This arm turns the drum of a kitchen grater by hand and pulls off for washing. Datum: the housing's back end on the drum axis; distances run backward.

- Drum stub: ends at 14 mm, 16 mm round with flats 11.5 mm apart. It has latch notches from 7 to 10.7 mm. The drum can give way forward by about 0.6 mm while the arm is pushed on.
- Latch: a bolt 3 mm thick, 12 mm wide with a 7.6 mm nose, its back face at 10.3 mm, sliding 2.5 mm radially. A thumb slider behind the arm is welded to it through a 7 × 8.4 mm guide, centred 16.5 mm from the axis when latched. The spring, 5.5 mm across and 9 mm long, starts 22 mm from the axis.
- Grip: spins 92 mm from the axis. Bore 16.4 mm, from 23.5 to 59.5 mm, then a 6.6 mm hole to 63.8 mm. A 2.9 × 9.5 mm tapping screw and 9 mm washer hold it.
- Hand force 30 N. Hot washing.
- 100,000 a year.

30 N at 92 mm is 2.8 N·m, carried by a socket only 16 mm across. I choose PA6-GF30 for stiffness, injection moulded as a tapered channel open toward the housing.

The arm starts 1.5 mm behind the housing, so it can follow the drum while the latch clicks in. It is 15 mm deep at the socket and about 9 mm at the grip, with 3.2 mm side walls. The floor is 2.5 mm thick at the latch and 4 mm beyond it, against twisting.

The socket has 0.1 mm of play a side and a 1.2 mm chamfer all round its mouth. Rails beside it guide the bolt. A window lets the nose reach the stub, and a slot stops the slider at both ends of its 2.5 mm. The spring's pocket opens to the back, so the spring goes in after the bolt, before the slider.

The grip's spigot is 16 mm across and hollow, to keep the walls even. It ends in a 6.2 mm post with a 2.3 mm pilot hole for the screw.

The model, in FreeCAD:

```python
"""Crank arm. z runs forward along the drum axis, with the housing's back end at z = -45; x runs toward the grip."""

import FreeCAD as App
import Part
from FreeCAD import Vector
from math import radians, tan

WALL, DRAFT, PLAY = 2.5, 0.6, 0.2
RIB_T = 1.4
STUB_D = 16
STUB_FLATS = 11.5
STUB_END = -59
NOTCH_X = -55.7
NOTCH_R = 6.4
LEAD_IN = 1.2
CRANK_R = 92
ARM_BACK, ARM_FRONT, ARM_SLOPE, ARM_HUB_R, ARM_TIP_R, ARM_WALL = -61.5, -46.5, 3.7, 13.5, 9, 3.2
ARM_FLOOR, SOCKET_X, POCKET_L, POCKET_W, POCKET_Y = 4, 11, 13, 2.2, 9.9
GRIP_FRONT = -68.5
SPIGOT_D, SPIGOT_END, POST_D, POST_END, PILOT_D = 16, -104, 6.2, -109, 2.3
BOLT_W, BOLT_T, NOSE_W, LATCH_TRAVEL = 12, 3, 7.6, 2.5
PEG_AT = 16.5
GUIDE_L = 7
GUIDE_W = 8.4
SPRING_AT = 22
SPRING_D = 5.5
SPRING_L = 9
SLOPE = tan(radians(DRAFT))
BOLT_X = NOTCH_X + 2 * PLAY
SPRING_SEAT = SPRING_AT + SPRING_L


def cone(r0, z0, r1, z1):
    """A cone about z, from radius r0 at z0 to radius r1 at z1."""
    return Part.makeCone(r0, r1, abs(z1 - z0), Vector(0, 0, z0), Vector(0, 0, z1 - z0))


def pin(d, z0, z1):
    """A round pin of diameter d at z0, drafted toward z1."""
    return cone(d / 2, z0, d / 2 - abs(z1 - z0) * SLOPE, z1)


def prism(points, direction):
    """A polygon, extruded."""
    return Part.Face(Part.makePolygon(points + points[:1])).extrude(direction)


def loop(z, *points):
    """A closed wire at z of lines and arcs in turn; each line gives its start and end, each arc its middle."""
    points = [Vector(x, y, z) for x, y in points]
    points.append(points[0])
    edges = []
    for start, end, middle, following in zip(points[0::3], points[1::3], points[2::3], points[3::3]):
        edges.append(Part.LineSegment(start, end).toShape())
        edges.append(Part.Arc(end, middle, following).toShape())
    return Part.Wire(edges)


def block_outline(length, width, corner, z):
    """A round-cornered rectangle at z."""
    x, y = length / 2, width / 2
    i, j = x - corner, y - corner
    k = corner * 0.5 ** 0.5
    return loop(
        z,
        (-i, -y), (i, -y), (i + k, -j - k),
        (x, -j), (x, j), (i + k, j + k),
        (i, y), (-i, y), (-i - k, j + k),
        (-x, j), (-x, -j), (-i - k, -j - k),
    )


def block(length, width, corner, z0, z1, angle=DRAFT):
    """A round-cornered block of that size at z0, drafted toward z1."""
    lean = abs(z1 - z0) * tan(radians(angle))
    start = block_outline(length, width, corner, z0)
    end = block_outline(length - 2 * lean, width - 2 * lean, corner - lean, z1)
    return Part.makeLoft([start, end], True, True)


def arm_section(inset, z):
    """The arm's outline, less an inset, at z."""
    hub_r, tip_r = ARM_HUB_R - inset, ARM_TIP_R - inset
    lean = (hub_r - tip_r) / CRANK_R
    rise = (1 - lean ** 2) ** 0.5
    x, y = CRANK_R + tip_r * lean, tip_r * rise
    return loop(
        z,
        (hub_r * lean, -hub_r * rise), (x, -y), (CRANK_R + tip_r, 0),
        (x, y), (hub_r * lean, hub_r * rise), (-hub_r, 0),
    )


def arm_outline(inset, z0, z1):
    """The arm's outline, less an inset, at z0; drafted toward z1."""
    return Part.makeLoft([arm_section(inset, z0), arm_section(inset + abs(z1 - z0) * SLOPE, z1)], True, True)


def socket():
    """The socket for the two-flat drive stub."""
    top = ARM_FRONT + PLAY
    flat = STUB_FLATS / 2 + PLAY / 2
    flat_end = flat - (ARM_FRONT - STUB_END) * SLOPE
    flats = prism(
        [Vector(-STUB_D, y, z) for y, z in ((-flat, top), (-flat_end, STUB_END), (flat_end, STUB_END), (flat, top))],
        Vector(2 * STUB_D, 0, 0),
    )
    # Turned so that the flats take away the seam of the cone
    stub = pin(STUB_D + PLAY + 2 * PLAY * SLOPE, top, STUB_END).rotated(Vector(0, 0, 0), Vector(0, 0, 1), 90)
    return stub.common(flats)


def mouth(grow):
    """The outline of the socket's mouth, grown by that much."""
    r, y = STUB_D / 2 + grow, STUB_FLATS / 2 + grow
    x = (r ** 2 - y ** 2) ** 0.5
    return loop(ARM_FRONT - LEAD_IN + grow, (-x, -y), (x, -y), (r, 0), (x, y), (-x, y), (-r, 0))


def latch_openings():
    """The window through which the bolt reaches the stub, the slot of the slider, and the pocket into which the spring is squeezed from the back."""
    window_w, pocket_w = NOSE_W + 2 * PLAY, SPRING_D + 2 * PLAY
    window = Part.makeBox(
        SOCKET_X - NOTCH_R - 0.3, window_w, BOLT_X + BOLT_T + PLAY - ARM_BACK,
        Vector(NOTCH_R + 0.5, -window_w / 2, ARM_BACK),
    )
    slot = block(GUIDE_L + LATCH_TRAVEL + 0.05, GUIDE_W + 2 * PLAY, 0.5, ARM_BACK, ARM_BACK + WALL, 0)
    pocket = Part.makeBox(SPRING_L, pocket_w, WALL, Vector(SPRING_AT, -pocket_w / 2, ARM_BACK))
    return window.multiFuse([slot.translated(Vector(PEG_AT + LATCH_TRAVEL / 2, 0, 0)), pocket])


floor, rail = ARM_BACK + WALL, BOLT_X - PLAY / 2
arm = arm_outline(0, ARM_FRONT, ARM_BACK)

# The channel begins at the socket; beyond the latch its floor is thicker, against twisting
lean = (ARM_FRONT - floor) * SLOPE
for end, bottom in ((2 * CRANK_R, ARM_BACK + ARM_FLOOR), (SPRING_SEAT + 2, floor)):
    reach = prism(
        [Vector(x, -CRANK_R / 2, z) for x, z in (
            (SOCKET_X, ARM_FRONT), (end, ARM_FRONT), (end - lean, floor), (SOCKET_X + lean, floor))],
        Vector(0, CRANK_R, 0),
    )
    arm = arm.cut(arm_outline(ARM_WALL, ARM_FRONT, bottom).common(reach))
for y in (POCKET_Y, -POCKET_Y):
    arm = arm.cut(block(POCKET_L, POCKET_W, 1, ARM_FRONT, floor).translated(Vector(2, y, 0)))

# Hollow spigot for the grip, with a post for its screw
shoulder, r = GRIP_FRONT + PLAY, SPIGOT_D / 2
spigot = cone(r, shoulder, r - 0.4, SPIGOT_END)
rim = [e for e in spigot.Edges if isinstance(e.Curve, Part.Circle) and abs(e.Curve.Radius - (r - 0.4)) < 0.001]
spigot = spigot.makeFillet(1, rim).multiFuse([
    cone(ARM_TIP_R - 0.3, ARM_BACK, ARM_TIP_R - 0.4, shoulder),
    cone(POST_D / 2, SPIGOT_END, POST_D / 2 - 0.05, POST_END),
])
hollow = pin(SPIGOT_D - 2 * WALL, ARM_BACK + ARM_FLOOR, SPIGOT_END + 3)
pilot = Part.makeCylinder(PILOT_D / 2, SPIGOT_END + 3 - POST_END, Vector(CRANK_R, 0, POST_END))
arm = arm.fuse(spigot.translated(Vector(CRANK_R, 0, 0)))
arm = arm.cut(hollow.translated(Vector(CRANK_R, 0, 0))).cut(pilot)

# Rails for the bolt, the pocket of its spring, and the socket
for side in (-1, 1):
    bolt_rail = block(GUIDE_L + 6, RIB_T, 0.3, floor, rail)
    spring_rail = block(SPRING_L, RIB_T, 0.3, floor, rail)
    arm = arm.fuse(bolt_rail.translated(Vector(PEG_AT - 1, side * (BOLT_W - RIB_T) / 2, 0)))
    arm = arm.fuse(spring_rail.translated(Vector(SPRING_SEAT - 3, side * (SPRING_D + RIB_T + 2 * PLAY) / 2, 0)))
arm = arm.fuse(block(2.5, NOSE_W, 0.3, floor, rail).translated(Vector(SPRING_SEAT + 1.25, 0, 0)))
arm = arm.cut(socket()).removeSplitter()

# The socket's mouth is chamfered all round
arm = arm.cut(Part.makeLoft([mouth(0), mouth(LEAD_IN)], True))
arm = arm.cut(latch_openings())

# The front slopes back toward the tip
length = 2 * CRANK_R
drop = length * tan(radians(ARM_SLOPE))
front = prism(
    [Vector(x, -CRANK_R, z) for x, z in (
        (-length, ARM_FRONT + drop), (length, ARM_FRONT - drop), (length, ARM_FRONT + drop))],
    Vector(0, 2 * CRANK_R, 0),
)
result = arm.cut(front)
Part.show(result)
```
